The square body of an automated transporter has its corners cut off at 45 degrees, 100 × 100 mm. Close one such corner from 70 to 565 mm above the floor. The cover also carries an emergency stop button with a 60 mm legend disc and a 50 mm signal lamp, both for standard 22.5 mm panel holes, with the stop on top.

From the vehicle's centre, the body's outer faces are at 1,000 mm. The neighbouring skins, 3 mm thick, end at 866.5 along each face. Behind, steel walls have M5 threads at 880 along each face, at heights 148, 345 and 542. The cover must come off for work on the button's wiring. People will hit that button hard. Eighty covers a year.

One folded sheet closes the corner without a seam on the sloping face. It is 3 mm DC01, which matches the skins, so the short legs lie flush with them. Each leg starts 1 mm from its neighbour's edge and is bent by 45 degrees with a 3 mm inside radius.

The sloping face is about 141 mm wide, ample for the 60 mm legend. The stop sits at 462 mm and the lamp at 361. Between legend and lamp 46 mm stay free, so a hand that strikes the button doesn't land on the lamp.

Six 5.5 mm holes, three in each leg, match the wall's threads. A blow on the button goes through both bends into the walls. The holes are cut by laser before two simple brake bends. Button and lamp stay on the cover when it comes off.

The model, in build123d:

```python
"""Corner cover."""

import math
from functools import cache
from build123d import *

HALF = 1000
BODY_CORNER = 100
BODY_LOW, BODY_TOP = 70, 565
SKIN = 3
SEAM, SEAM_GAP = 867, 1
SKIN_SCREW_ROWS = (148, 345, 542)
CORNER_SCREW = 880
PANEL_HOLE = 22.5
STOP_HEIGHT, LAMP_HEIGHT = 462, 361


def grid(xs, ys):
    return [(x, y) for x in xs for y in ys]


MITRE = math.tan(math.radians(22.5))
UP = (Align.CENTER, Align.CENTER, Align.MIN)
DOWN = (Align.CENTER, Align.CENTER, Align.MAX)


def bores(diameter, points, z0, z1):
    """Part feature: holes along Z between two levels."""
    with Locations(*[(x, y, min(z0, z1)) for x, y in points]):
        Cylinder(diameter / 2, abs(z1 - z0), align=UP, mode=Mode.SUBTRACT)


def folded(plane, middle, thickness, radius):
    """The section of a sheet whose middle follows the points, bent to an inside radius at each."""
    with BuildLine(mode=Mode.PRIVATE) as line:
        FilletPolyline(*middle, radius=radius + thickness / 2)
    rim, edges = line.wire(), []
    aside = lambda edge, t, side: edge @ t + Vector(0, 0, side * thickness / 2).cross(edge % t)
    run = rim.order_edges()
    for side in (-1, 1):
        for edge in run:
            a, m, b = (aside(edge, t, side) for t in (0, 0.5, 1))
            edges.append(Edge.make_line(a, b) if edge.geom_type == GeomType.LINE else Edge.make_three_point_arc(a, m, b))
    edges += [Edge.make_line(aside(edge, t, -1), aside(edge, t, 1)) for edge, t in ((run[0], 0), (run[-1], 1))]
    with BuildSketch(plane) as section:
        make_face(edges)
    return section.sketch


CORNER_HALF = BODY_CORNER / math.sqrt(2)
CORNER_LEGS = [Pos(s * CORNER_HALF, 0, 0) * Rot(0, s * 45, 0) * Pos(s * (HALF - BODY_CORNER - CORNER_SCREW), 0, 0) for s in (-1, 1)]


@cache
def make_corner_cover():
    """Y is the height above the floor, and x = 0 is the middle of the sloping face, whose outer side is z = 0; a short leg laps onto each side."""
    knee, leg = CORNER_HALF - SKIN / 2 * MITRE, (HALF - BODY_CORNER - SEAM - SEAM_GAP / 2 - SKIN / 2 * MITRE) / math.sqrt(2)
    middle = [(-knee - leg, -SKIN / 2 - leg), (-knee, -SKIN / 2), (knee, -SKIN / 2), (knee + leg, -SKIN / 2 - leg)]
    with BuildPart() as cover:
        extrude(folded(Plane.XZ.offset(-BODY_TOP), middle, SKIN, SKIN), BODY_TOP - BODY_LOW)
        bores(PANEL_HOLE, grid([0], (STOP_HEIGHT, LAMP_HEIGHT)), -SKIN, 0)
        with Locations(*[leg * Pos(0, row, 0) for leg in CORNER_LEGS for row in SKIN_SCREW_ROWS]):
            Cylinder(2.75, SKIN, align=DOWN, mode=Mode.SUBTRACT)
    return cover.part


result = make_corner_cover()
```
